- Needed: 800 a year, eight per robot, for the sprung road wheels of its swinging tracks.
- The post stands out from a plate 8 mm thick and carries either a rocker arm's bearing or a damper's eye. Datum: the plate's outer face.
- The plate has a 12 mm hole for it. The plate's inner side can be reached with a key.
- The rocker's bush has a 10 mm bore and is 18 mm long. The damper's eye with its spacers has the same bore and length. Both are centred 30 mm out from the datum, must turn freely, and must come off outward for service.
- Worst load: about 1,000 N of damper thrust, square to the post at that centre, repeated at every bump.
- It runs in mud and water.

The thrust acts 30 mm off the plate, so the foot sees 30 N m. I separate the two duties. A spigot of 11.96 mm, 6 mm deep in the plate's hole, takes the thrust in shear. A 22 mm foot takes the moment, clamped from behind by an M8 screw with a flanged head of 17.8 mm; a common cap head of 13 mm would hardly cover the 12 mm hole.

From the foot a cone runs down to a 15 mm shank. The journal is 9.96 mm across and 18.4 mm long, which leaves 0.4 mm of end play, and an M6 thread in its end takes a retaining cap.

The weakest place is the journal's root: 1,000 N x 9.2 mm over 97 mm³ is 95 MPa. 7075-T6 bears that once, but not at every bump: the sharp corner there about doubles it, so the stress swings by 95 MPa either side of its mean, and under a hard anodised coat the alloy lasts only to about 60 MPa. The post must therefore be made of 17-4PH stainless steel, aged to H1025, which lasts to about 500 MPa. That adds 27 g a post. The two threads stop 12 mm apart, so the root stays solid. The post is turned and tapped from both ends, from bar that is already aged. It gets no coat: at about 35 HRC the steel stands the grit, and the bare journal keeps its 0.04 mm of play in the 10 mm bore. Spigot and foot are set in the plate with sealant, because in water bare stainless steel corrodes the aluminium that it touches.

The model, in build123d:

```python
"""Pivot post. Its spigot takes the damper's thrust in the plate, and its wide foot the moment.
z runs outward along the post; the datum, the plate's outer face, is at z = 133."""

from build123d import *

EDGE = 0.5  # lead-in chamfer
SLIP = 0.04  # off a shaft that slides into a reamed bore
PLATE_Z, PLATE_T = 125, 8
TRACK_X = 163
CARRIER_W = 18
POST_SPIGOT, POST_FOOT = 12, 22


def half_section(*corners):
    """A turned piece's section from its corners (r, z); a third number chamfers that corner."""
    points = []
    for k, (r, z, *cut) in enumerate(corners):
        here = Vector(r, 0, z)
        beside = [Vector(c[0], 0, c[1]) for c in (corners[k - 1], corners[(k + 1) % len(corners)])]
        points += [here + (p - here).normalized() * cut[0] for p in beside] if cut else [here]
    return Face(Wire.make_polygon(points))


def holes(places, diameter, z0, z1, plane=Plane.XY):
    """Round holes at (x, y) on the plane, from z0 to z1 along its normal."""
    add([Solid.make_cylinder(diameter / 2, abs(z1 - z0), Plane(plane.from_local_coords((x, y, min(z0, z1))), plane.x_dir, plane.z_dir)) for x, y in places], mode=Mode.SUBTRACT)


PLATE_FACE = PLATE_Z + PLATE_T

spigot, shoulder, end, journal = (POST_SPIGOT - SLIP) / 2, TRACK_X - CARRIER_W / 2 - 0.2, TRACK_X + CARRIER_W / 2 + 0.2, 5 - SLIP / 2
with BuildPart() as part:
    revolve(half_section((0, PLATE_Z + 2), (spigot, PLATE_Z + 2, EDGE), (spigot, PLATE_FACE), (POST_FOOT / 2, PLATE_FACE), (POST_FOOT / 2, PLATE_FACE + 2.5), (7.5, PLATE_FACE + 7),
                         (7.5, shoulder - 1, EDGE), (6.3, shoulder - 1), (6.3, shoulder), (journal, shoulder), (journal, end, EDGE), (0, end)), Axis.Z)
    holes([(0, 0)], 8, PLATE_Z + 2, PLATE_Z + 20)
    holes([(0, 0)], 6, end - 15, end)

result = part.part
```
